A sliding roof leaf on a van is moved 370 mm by a small gear motor, and this rack takes the drive. The pinion has 20 teeth of module 1.5 with a 20° pressure angle and is 10 mm wide; it stands below the rack. Its motor gives at most 1.8 N m. The rack is fixed to the side of an aluminium bar under the leaf. With the pinion's position at the open end as datum, that bar has M5 threads at 34, 214 and 334 mm along the travel, 19.5 mm above the pitch line. The leaf's sheet lies 25.5 mm above the pitch line, and the bar is welded to it. Rain can drip in when the roof is open. Each van has two leaves, so 120 racks a year.

The motor's 1.8 N m on a pitch radius of 15 mm is 120 N at the teeth. On a face 10 mm wide that bends a tooth with only about 20 MPa, so C45 needs no hardening. I saw it from flat bar, cut the teeth and drill it. Zinc plating keeps off rust from the drips.

The travel covers 370/4.71 = 78.5 tooth pitches. I make the rack 87 pitches long, 410 mm, which leaves about 20 mm beyond the pinion at each end. The teeth are cut 0.1 mm thin for backlash, so the mesh doesn't bind.

The body is 26.5 mm high from the tooth tips and has room for the three 5.5 mm screw holes well above the tooth roots. At 27 mm it would touch the leaf's sheet, and a square top edge would leave no room for a weld bead in the corner between sheet and bar, so the rack couldn't be relied on to seat. So it stops 0.5 mm under the sheet, and I mill a 2.5 mm chamfer along its top edge beside the bar. That clears a 2 mm bead and ends 0.25 mm above the screw holes.

CAD program (FreeCAD, mm):

```python
"""Leaf rack."""

import math
import FreeCAD as App
import Part
from FreeCAD import Vector

LEAF_TRAVEL = 370
RIB_Z = 1785
RIB_T = 12
LEAF_CARRIAGE_X = 416
RACK_SCREW_X = (80, 260, 380)
GEAR_M = 1.5
PINION_TEETH = 20
PINION_Z = 1756.5


def both_sides(half):
    """An outline from its right half."""
    return half + [(-u, v) for u, v in half[::-1]]


def make_leaf_rack():
    """Origin: on the pitch line, in the gap that the pinion stands in when the leaf is open; the teeth point down."""
    pitch, slope, start = math.pi * GEAR_M, math.tan(math.radians(20)), LEAF_CARRIAGE_X - LEAF_TRAVEL
    gap = [(pitch / 4 + 0.05 + (GEAR_M + 1) * slope, -GEAR_M - 1), (pitch / 4 + 0.05 - 1.25 * GEAR_M * slope, 1.25 * GEAR_M)]
    rack = Part.makeBox(87 * pitch, 10, 26.5, Vector(-4.5 * pitch, -5, -GEAR_M))
    top_edges = [e for e in rack.Edges if e.CenterOfMass.y > 4 and e.CenterOfMass.z > 24]
    rack = rack.makeChamfer(2.5, top_edges)  # clears the weld bead between the leaf's sheet and the bar, which is at +y

    points = [Vector(u, 5, v) for u, v in both_sides(gap)]
    tooth_gap = Part.Face(Part.makePolygon(points + points[:1])).extrude(Vector(0, -10, 0))
    rack = rack.cut([tooth_gap.translated(Vector(k * pitch, 0, 0)) for k in range(-4, 83)])

    screw_z = RIB_Z + RIB_T / 2 - PINION_Z - GEAR_M * PINION_TEETH / 2
    return rack.cut([Part.makeCylinder(5.5 / 2, 10, Vector(x - start, 5, screw_z), Vector(0, -1, 0)) for x in RACK_SCREW_X])


result = make_leaf_rack()
Part.show(result)
```
